This is a press bench's table and anvil; two a year, used indoors. Take x from the centre line and y from the front edge.

Beds of 50 × 299 mm rest at x = ±177 and ±309, y = 230, 1.5 mm below the surface. Each takes 212 N from the press, while its lift pulls it down with another 181 N. From each bed's middle, 12 mm rams pass at y ±97 and 17 mm washers must go through at y ±19. Screwed and dowelled guides stand at the beds' ends. Each bed's lift ends its upward stroke against the plate's underside, with 241 N shared by two stop screws at y ±74 from the bed's middle.

Support strips lie under |x| < 132 up to y = 345, |x| = 94 to 132 on to y = 500, and |x| = 354 to 486 up to y = 484; spacers at y = 805 carry the rear. M6 screws at x = ±114 and ±372, y = 95 and 447, hold the plate down to the frame through the strips. Rising from the strips are:

- risers, 104 wide about y = 230, at |x| < 82 and > 404
- boxes, 72 × 80, on the front edge at x = ±38 and ±450
- a box, 120 × 80, at x = 0, y = 137.

Hoses need 38 mm holes at x = 0, y = 307 and x = ±426, y = 307.

At 972 × 860 mm this is router work, from flat 12 mm 6061-T6. The router cuts the outline, with notches that clear the boxes by 3 mm and the risers' sides by 1.5 mm. Reaming and tapping follow in a drill jig.

The beds lie in recesses 1.5 mm deep, on 10.5 mm of metal. The plate spans 222 mm between strips, with the middle of a bed 45 mm from each edge: (212 + 181) × 45 = 17.7 N m. If only 100 mm of its length worked, less two 20 mm holes, the stress would be 17,685 × 6 / (60 × 10.5²) = 16 MPa. The lifts' stops press up with less, but there the screws hold the plate, 63 mm from the middle of a bed: 241 × 63 = 15.2 N m, or 14 MPa on the same section. 6061-T6 bears 240 MPa before it yields.

The ram holes are 16 mm, so the plate never guides the rams. The 20 mm holes pass the washers and are hidden by the beds. Dowels for the nest guides are pressed in. Those from the strips slide, so the plate can be lifted off.

Four pockets, 180 × 230 × 6 mm, below the lightly loaded rear save 2.7 kg.

The part in CadQuery (millimetres):

```python
"""Top plate."""

import cadquery as cq

TAP_DRILL = {3: 2.5, 4: 3.3, 5: 4.2, 6: 5, 8: 6.8, 10: 8.5, 12: 10.5}
CLEAR = {3: 3.4, 4: 4.5, 5: 5.5, 6: 6.6, 8: 9}
CBORE = {3: 6.5, 4: 8, 5: 10, 6: 11}
CBORE_DEEP = {4: 4.4, 5: 5.4, 6: 6.4}
CSINK, LEAD_IN = 13.44, 0.4
DOWEL_TIGHT, DOWEL_SLIP = 0.02, 0.05  # an m6 dowel is pressed into an H7 hole so much under its size, and slides in one so much over
SIDES = (-1, 1)
PLATE_T = 12
STATION_X, NEST_PITCH, WORK_Y = 243, 132, 230
EDGE_X = 2 * STATION_X
NEST_X = [s * STATION_X + t * NEST_PITCH / 2 for s in SIDES for t in SIDES]
INNER_X = 114
OUTER_X = EDGE_X - INNER_X
REAR_Y = 805
BOX_W = 72
DOUBLE_BOX_W = 120
BOX_D = 80
BOX_X = [-(EDGE_X - BOX_W / 2), -38, 38, EDGE_X - BOX_W / 2]
RISER_W = 104
LIFT_TOOL_HOLES = [(0, s * 19) for s in SIDES]
NEST_L = 300.7
END_T = 14
END_SCREWS = [(s * 39.5, y) for s in SIDES for y in (10, 21)]  # from the inner face of the end
END_DOWELS = [(s * 41.5, -END_T / 2) for s in SIDES]
LOCATOR_D = 22
LOCATOR_Y = -END_T - LOCATOR_D / 2
LOCATOR_SCREWS = [(s * 35.5, t * 5) for s in SIDES for t in SIDES]
BED_L = 299
BED_W = 50
BED_R = 5
BED_PLAY = 1
RECESS_DEEP = 1.5
RAMS = [(0, s * 97) for s in SIDES]
RAM_HOLE_D = 16
DRIVER_HOLE_D = 20
PLATE_D, WING_D, REAR_HALF, CORNER_R, NOTCH_PLAY = 860, 484, 460, 6, 3
WINDOW_U, WINDOW_HALF = 111, RISER_W / 2 + 1.5
PLATE_SCREW_Y = (95, 447)
REAR_SCREWS = [(s * x, REAR_Y) for s in SIDES for x in (INNER_X, 451)]
PLATE_SCREWS = [(s * x, y) for s in SIDES for x in (INNER_X, OUTER_X) for y in PLATE_SCREW_Y]
PLATE_CAP_SCREWS = [(s * x, y) for s in SIDES for x, y in ((118, 484), (421, 92))]
PLATE_DOWELS = [(s * x, y) for s in SIDES for x, y in ((71, 109), (415, 109), (439, 417))]  # two for each strip
PLATE_SPARES = [(-399, 845), (0, 845), (399, 845)]
PLATE_VENTS = [(s * STATION_X, WORK_Y) for s in SIDES]
PLATE_DOWEL = 6
PLATE_TAP = 10.5
SPARE_D = 6.6
VENT_D = 4
PLATE_POCKETS = [(s * x, 650) for s in SIDES for x in (105, 315)]  # they lighten the idle rear of the plate from below
PLATE_POCKET, PLATE_POCKET_DEEP = (180, 230, 12), 6
CABLE_HOLES = [(-426, 307), (0, 307), (426, 307)]
CABLE_HOLE_D = 38
NEST_ENDS = [(x, WORK_Y - s * NEST_L / 2, s) for x in NEST_X for s in (1, -1)]  # inner face of each end, and the way that its lugs point
NEST_TAPS = [(x + dx, y + s * dy) for x, y, s in NEST_ENDS for dx, dy in END_SCREWS + [(a, b + LOCATOR_Y) for a, b in LOCATOR_SCREWS]]
NEST_DOWELS = [(x + dx, y + s * dy) for x, y, s in NEST_ENDS for dx, dy in END_DOWELS]
RAM_HOLES, DRIVER_HOLES = ([(x + dx, WORK_Y + dy) for x in NEST_X for dx, dy in points] for points in (RAMS, LIFT_TOOL_HOLES))


def plate_outline():
    """Anticlockwise, as (x, y, radius): notches let the boxes and risers through to the strips."""
    box, double = BOX_X[2] + BOX_W / 2 + NOTCH_PLAY, DOUBLE_BOX_W / 2 + NOTCH_PLAY
    outer, behind = EDGE_X - BOX_W - NOTCH_PLAY, BOX_D + NOTCH_PLAY
    near, far, r = WORK_Y - WINDOW_HALF, WORK_Y + WINDOW_HALF, CORNER_R
    right = [(WINDOW_U, far, r), (WINDOW_U, near, r), (double, near, 0), (double, behind, 0),
             (box, behind, r), (box, 0, 0), (outer, 0, 0), (outer, behind, r),
             (EDGE_X, behind, 0), (EDGE_X, near, 0), (EDGE_X - WINDOW_U, near, r), (EDGE_X - WINDOW_U, far, r), (EDGE_X, far, 0),
             (EDGE_X, WING_D, 0), (REAR_HALF, WING_D, r), (REAR_HALF, PLATE_D, 0)]
    return right + [(-x, y, radius) for x, y, radius in reversed(right)]


def rounded_blocks(points, z, width, length, radius, height):
    return (
        cq.Workplane("XY", origin=(0, 0, z))
        .pushPoints(points)
        .box(width, length, height, centered=(True, True, False))
        .edges("|Z")
        .fillet(radius)
    )


def make_top_plate():
    corners = plate_outline()
    rounded = {(round(x, 3), round(y, 3)) for x, y, radius in corners if radius}
    plate = (
        cq.Workplane("XY")
        .polyline([(x, y) for x, y, _ in corners])
        .close()
        .extrude(PLATE_T)
        .edges("|Z")
        .filter(lambda e: (round(e.Center().x, 3), round(e.Center().y, 3)) in rounded)
        .fillet(CORNER_R)
    )

    # recesses for the beds
    plate = plate.cut(rounded_blocks(
        [(x, WORK_Y) for x in NEST_X], PLATE_T - RECESS_DEEP,
        BED_W + 2 * BED_PLAY, BED_L + 2 * BED_PLAY, BED_R + BED_PLAY, RECESS_DEEP,
    ))
    plate = plate.cut(rounded_blocks(PLATE_POCKETS, 0, *PLATE_POCKET, PLATE_POCKET_DEEP))

    tight, slip = PLATE_DOWEL - DOWEL_TIGHT, PLATE_DOWEL + DOWEL_SLIP
    return (
        plate.faces(">Z").workplane(origin=(0, 0, PLATE_T))
        .pushPoints(RAM_HOLES).hole(RAM_HOLE_D)
        .pushPoints(DRIVER_HOLES).hole(DRIVER_HOLE_D)
        .pushPoints(NEST_DOWELS).cskHole(tight, tight + 2 * LEAD_IN, 90)
        .pushPoints(CABLE_HOLES).hole(CABLE_HOLE_D)
        .pushPoints(PLATE_DOWELS).cskHole(slip, slip + 2 * LEAD_IN, 90)
        .pushPoints(PLATE_SPARES).hole(SPARE_D)
        .pushPoints(PLATE_VENTS).hole(VENT_D)
        .pushPoints(PLATE_CAP_SCREWS).cboreHole(CLEAR[5], CBORE[5], CBORE_DEEP[5])
        .pushPoints(PLATE_SCREWS + REAR_SCREWS).cskHole(CLEAR[6], CSINK, 90)
        .pushPoints(NEST_TAPS).hole(4, PLATE_TAP)
        .pushPoints(NEST_TAPS).hole(TAP_DRILL[4])
    )


result = make_top_plate()
```
